Cables along the front of the lift tower need a closed run near the floor that can be opened for later additions. This is the trough; a snap-on lid closes its front.

Measure from its right-hand end.
- It fixes to a level 40 mm profile with a 10 mm slot, which runs from 160 to 880 mm. The slot's centre is 120 mm above the floor.
- Cables enter from behind at 60, 100 and 510 mm.
- At the left, a second duct, 120 x 120 mm outside, meets it end-on from behind and takes up 920 to 1,040 mm. Cables pass into it at three separate places.

Cables are up to 10 mm thick and go through open grommets for 25 mm holes in a 3 mm wall. The trough needs an M8 earth stud. Forklift-free hall, dry. Twelve a year.

The side duct sets the outline: 120 x 120 mm with the lid on, and 1,040 mm long to cover its end. A constant section with snap grooves suits a 6063 extrusion, sawn to length and drilled in the back wall only.

Walls are 3 mm, as the grommets need. Near the mouth each side wall has a groove 0.6 mm deep inside for the lid's barb, with a 45 degree flank so that the lid can be peeled off. The side walls are extruded 0.3 mm inward, so they press on the barbs. The program draws them parallel, as the lid holds them. Six shallow grooves run along each outer side.

The two M8 screws lie at 235 and 735 mm, 20 mm below the top edge. That puts the trough 20 mm clear of the floor. The three holes into the side duct are at 945, 980 and 1,015 mm. They span 95 mm, within its 114 mm inside width, with 10 mm of wall between them. The earth stud sits at 860 mm.

CAD program (CadQuery, mm):

```python
"""Front duct. Z runs from its right-hand end to the left, Y is up, and the back wall's rear face is x = 0."""

import cadquery as cq

SIDES = (-1, 1)
CLEARANCE = {4: 4.5, 5: 5.5, 6: 6.6, 8: 9}
STRUT = 40
HALF = STRUT / 2
DUCT, DUCT_WALL, DUCT_RIB, DUCT_SCREW, GROMMET_HOLE = 120, 3, 17, 20, 25
LEFT_X = (0, 760)
LEFT_SHORT_POST = 505
LINK_ENTRIES = (840, 1620, 3525)


def row(count, pitch, middle=0):
    return [middle + (k - (count - 1) / 2) * pitch for k in range(count)]


FRONT_DUCT_END, SIDE_DUCT_LANES = 900, (-45, -80, -115)
MOTOR_ENTRY, SENSOR_ENTRY = LEFT_X[1] + STRUT, LEFT_SHORT_POST - 115
length = FRONT_DUCT_END + HALF + DUCT
screws = (235, 735)
cables = [FRONT_DUCT_END - x for x in (LINK_ENTRIES[0], MOTOR_ENTRY, SENSOR_ENTRY, *SIDE_DUCT_LANES)]
DUCT_STUD = 860  # earth stud
DUCT_BARB = 0.5
LID_LEG = 10
DUCT_RIBS = row(6, DUCT_RIB)

inner, mouth = DUCT / 2 - DUCT_WALL, DUCT - DUCT_WALL

channel = (
    cq.Workplane("XY")
    .box(mouth, DUCT, length, centered=(False, True, False))
    .cut(
        cq.Workplane("XY", origin=(DUCT_WALL, 0, 0))
        .box(mouth, 2 * inner, length, centered=(False, True, False))
    )
)

ribs = (
    cq.Workplane("XY")
    .pushPoints([(DUCT / 2 + x, s * DUCT / 2) for x in DUCT_RIBS for s in SIDES])
    .rect(3, 1.6)
    .extrude(length)
)
piece = channel.cut(ribs)

back, floor = mouth - LID_LEG / 2, inner + DUCT_BARB + 0.1
groove = [(back, inner), (back - DUCT_BARB - 0.1, floor), (mouth - LID_LEG, floor), (mouth - LID_LEG, inner)]
for s in SIDES:  # takes the lid's barb
    piece = piece.cut(cq.Workplane("XY").polyline([(x, s * y) for x, y in groove]).close().extrude(length))

screw_holes = (
    cq.Workplane("YZ")
    .pushPoints([(DUCT / 2 - DUCT_SCREW, z) for z in screws] + [(0, DUCT_STUD)])
    .circle(CLEARANCE[8] / 2)
    .extrude(DUCT_WALL)
)
cable_holes = (
    cq.Workplane("YZ")
    .pushPoints([(0, z) for z in cables])
    .circle(GROMMET_HOLE / 2)
    .extrude(DUCT_WALL)
)

result = piece.cut(screw_holes).cut(cable_holes)
```
